This is the last gear of a reversing track drive. It turns the output shaft at 56 rpm with 3 N m, and 6 N m for short peaks.

It meshes with a 12-tooth pinion of module 1, 20 degrees, profile shift +0.25, on 30 mm centres; the ratio is 4 to 1. The shaft is 10 mm with two flats 8 mm apart. The seat is 9 mm long and ends at a collar 14.5 mm across. Take the collar's face as datum: the pinion's teeth cover the whole seat, a fixed bush flange starts 9.5 mm away, and another gear passes 10 mm away. The housing leaves a radius of 26 mm.

The gears run in grease in a closed case. Low weight is welcome. We need 50,000 a year.

Four times 12 teeth gives 48, and a shift of -0.25 keeps the 30 mm centres with the pinion's +0.25. The wheel is then 49.5 mm across the tips, inside the 26 mm radius.

At this volume pressing and sintering beats cutting: teeth, flatted bore and holes all come from one straight stroke. That asks for a flat plate of one thickness, so there is no hub.

The face is the full 9 mm of the seat. At 6 N m the teeth carry 6 / 0.024 = 250 N; with a form factor of about 0.37 that is 75 MPa, modest for hardened sintered steel. The two flats pass the torque and press with about 110 MPa at their edges at peak. The bore has 0.08 mm of play a side for retaining compound, which stops it rattling at each reversal.

Six 8 mm holes at 13 mm radius save about 19 g. They leave 5.5 mm under the tooth roots and 5 mm between holes.

The part in CadQuery (millimetres):

```python
"""Output wheel. z runs along the shaft toward the collar, whose face lies at z = 25.5."""

import math
import cadquery as cq

STAGES = [(0.6, 18, 60, 0), (0.6, 16, 64, 0.15), (1, 12, 48, 0.25)]  # module, pinion, wheel, the pinion's shift
BACKLASH = 0.12  # of the module, on each gear
WHEEL_LEVELS = [(4.2, 8.5), (9.5, 15.5), (16.5, 25.5)]
OUT_D = 10
OUT_FLATS = 8
WHEEL_PLAY = 0.08


def gear_outline(plane, module, teeth, shift=0):
    """Involute teeth of 20 degrees, one of them on +x."""
    pitch, pressure = module * teeth / 2, math.radians(20)
    base, root, tip = pitch * math.cos(pressure), pitch + module * (shift - 1.25), pitch + module * (shift + 1)
    half = (math.pi / 2 + 2 * shift * math.tan(pressure) - BACKLASH) / teeth + math.tan(pressure) - pressure
    middle = root + (tip - root) * 0.45

    def polar(r, tooth, angle=0):
        angle += 2 * math.pi * tooth / teeth
        return r * math.cos(angle), r * math.sin(angle)

    def flank(r, side, tooth):
        roll = math.acos(min(base / r, 1))
        return polar(r, tooth, side * (half - math.tan(roll) + roll))

    outline = plane.moveTo(*flank(root, -1, 0))
    for tooth in range(teeth):
        outline = (
            outline
            .threePointArc(flank(middle, -1, tooth), flank(tip, -1, tooth))
            .threePointArc(polar(tip, tooth), flank(tip, 1, tooth))
            .threePointArc(flank(middle, 1, tooth), flank(root, 1, tooth))
            .threePointArc(polar(root, tooth + 0.5), flank(root, -1, (tooth + 1) % teeth))
        )
    return outline.close()


def wheel_holes(plane):
    """A round bore with two flats across x, and six lightening holes."""
    r = OUT_D / 2 + WHEEL_PLAY
    x = OUT_FLATS / 2 + WHEEL_PLAY
    y = math.sqrt(r**2 - x**2)
    return (
        plane
        .moveTo(x, -y)
        .lineTo(x, y)
        .threePointArc((0, r), (-x, y))
        .lineTo(-x, -y)
        .threePointArc((0, -r), (x, -y))
        .close()
        .polarArray(13, 0, 360, 6)
        .circle(4)
    )


def make_output_wheel():
    module, _, teeth, shift = STAGES[2]
    z0, z1 = WHEEL_LEVELS[2]
    wheel = gear_outline(cq.Workplane("XY", origin=(0, 0, z0)), module, teeth, -shift).extrude(z1 - z0)
    holes = wheel_holes(cq.Workplane("XY", origin=(0, 0, z0))).extrude(z1 - z0)
    return wheel.cut(holes)


result = make_output_wheel()
```
